- Sits under the head of each M10 bolt that holds an inner aluminium rail to the 6 mm acrylic wall of a rolling ball, 2,000 across.
- Datum: the wall's outer face, along the bolt. Outward is positive.
- A plastic bush lines the wall. Its bore is 14.2, and its flange is 26 across and 1.5 thick, on the outside.
- The rail's seat is at −9, with a 3 mm rubber cushion between wall and rail, holed 15 across at each bolt. The cushion must be squeezed to just that.
- Bolt: M10 × 35 socket head, 16 across and 10 high, tightened to 15 N m. The rail's thread is 14 deep and open at its far end.
- The acrylic must not carry the bolt's preload.
- Nothing may stand more than 28 outside the wall, or it meets the floor when the ball leans.
- Visitors touch the ball. 40 a year.

The preload is about 15 / (0.2 × 0.010) = 7.5 kN, and acrylic would craze under it. So the cup has a shank that passes through the bush and stands on the rail. It is 14 across and 10.5 long: 1.5 of flange, 6 of wall and 3 of cushion. The 26 mm shoulder only rests on the bush, and its distance from the shank's end sets the squeeze. Both are therefore turned in one chucking.

At the shank's end, 13.4 across after its chamfer and bored 10.5, the pressure is 7,500 / 54 = 138 MPa, which stainless steel and the rail can bear.

The counterbore is 17 wide with its floor 8.5 above the shoulder, so the bolt reaches 16 beyond the shank and fills the rail's thread. The cup rises 22 above the shoulder. The head sits 3.5 below its mouth, and the whole stands 23.5 outside the wall.

Visitors' fingers reach the mouth, and a square edge there could cut them. So its outer edge has a 1 mm chamfer and the counterbore's edge one of 0.5 mm, with a flat rim 3 wide between them.

The model, in CadQuery:

```python
"""Bolt cup. z points outward from the shoulder, which lies 1.5 outside the wall's outer face."""

import cadquery as cq

BAND_T = 6
BUSH_FLANGE = 1.5
BOLT_HOLE = 10.5
CUP_D, CUP_H, CUP_BORE, CUP_FLOOR = 26, 22, 17, 8.5
CUSHION_T = 3
SHANK_D, SHANK_L = 14, BUSH_FLANGE + BAND_T + CUSHION_T  # a cup's shank bears on the rail and takes the bolt's preload

CUP_SHANK = [(SHANK_D / 2 - 0.3, -SHANK_L), (SHANK_D / 2, 1 - SHANK_L), (SHANK_D / 2, 0), (CUP_D / 2, 0)]
CUP_MOUTH = [(CUP_D / 2, CUP_H - 1), (CUP_D / 2 - 1, CUP_H)]

cup = (
    cq.Workplane("XZ")
    .polyline([(0, CUP_H), (0, -SHANK_L), *CUP_SHANK, *CUP_MOUTH])
    .close()
    .revolve(360, (0, 0), (0, 1))
    .faces(">Z")
    .workplane(origin=(0, 0, CUP_H))
    .cboreHole(BOLT_HOLE, CUP_BORE, CUP_H - CUP_FLOOR)
    .faces(">Z")
    .edges(cq.selectors.RadiusNthSelector(0))
    .chamfer(0.5)  # the counterbore's edge, which fingers reach
)

result = cup
```
